The head of a trailer mover's tower turns freely on a steel post while the trailer swings round. This part is the head's core. Heights are along the post, from the hinge at its foot.

The post is 39.5 mm across up to 28, has a groove 31 mm across from 28 to 35, and a journal of 34.95 mm from there to its top at 79. A 2 mm thrust washer lies on the top. A bought bush, 35 x 39 mm and 40 long, runs on the journal. A 5 mm tongue plate is welded on with its underside at 81, and a second 5 mm plate round the outside from 64 to 69. The hinge's ears need the room below 23.

The trailer pulls sideways with 2,600 N and tilts the head with up to 483 N m. The head must not lift off, but must come off for service. 1,000 a year, used outdoors.

Thick S355 tube, 48.3 mm across, welds well to both plates and needs little turning. It runs from 25 to 81, so the tongue on its top end rests on the thrust washer.

The bush takes the tilting. About 415 N m on the 37 mm that touch the journal gives 6 × 415,000 / (35 × 37²) = 52 MPa at the ends, which a PTFE-lined bronze bush stands at this slow turning. Its seat leaves 4.65 mm of wall.

Welding two plates on pulls the tube out of round, so the seat is bored to 39 H7 afterwards, from below, and runs out in a 1 mm relief under the tongue. Below the seat the bore is 40 mm, clear of the post.

Three M6 threads, 120° apart at the height of the groove, take screws that reach in under the journal's edge. They keep the head from lifting, leave it free to turn, and come out with a screwdriver. The whole is zinc-plated.

The model, in build123d:

```python
"""Sleeve. Its lower end is at z = 0, which is 25 mm up the post from the hinge."""

from build123d import *

POST_TOP = 79
SLEEVE_D = 48.3
SLEEVE_BORE = 40
SLEEVE_Z0 = 25
THRUST_T = 2
GROOVE_Z = 31.5
BUSH_D = 39
BUSH_L = 40
SEAT_RELIEF = 1  # the bush's seat is bored after welding, and runs out in this chamfer under the tongue
TONGUE_Z = POST_TOP + THRUST_T
LOW = (Align.CENTER, Align.CENTER, Align.MIN)


def outline(points, radius=0.0):
    """A face from its corners, which are rounded only if a radius is given."""
    with BuildSketch(mode=Mode.PRIVATE) as sketch:
        with BuildLine():
            Polyline(*points, close=True)
        make_face()
        if radius:
            fillet(sketch.vertices(), radius)
    face = sketch.face()
    return face if face.normal_at().Z > 0 else -face


def revolved(points):
    """A solid about z from (radius, z) corners."""
    with BuildPart(mode=Mode.PRIVATE) as part:
        revolve(Plane.XZ * outline(points), Axis.Z)
    return part.part


SLEEVE_L, SLEEVE_SCREWS = TONGUE_Z - SLEEVE_Z0, (-90, 30, 150)

r, bore, seat = SLEEVE_D / 2, SLEEVE_BORE / 2, BUSH_D / 2
with BuildPart() as part:  # the bush's seat, 39 H7
    add(revolved([(bore + 0.5, 0), (r - 0.5, 0), (r, 0.5), (r, SLEEVE_L - 0.5), (r - 0.5, SLEEVE_L), (seat + SEAT_RELIEF, SLEEVE_L), (seat, SLEEVE_L - SEAT_RELIEF),
                  (seat, SLEEVE_L - BUSH_L), (bore, SLEEVE_L - BUSH_L - 2), (bore, 0.5)]))
    with Locations(*[Rot(0, 0, a) * Location((0, 0, GROOVE_Z - SLEEVE_Z0), (0, 90, 0)) for a in SLEEVE_SCREWS]):
        Cylinder(3, SLEEVE_D, align=LOW, mode=Mode.SUBTRACT)

result = part.part
```
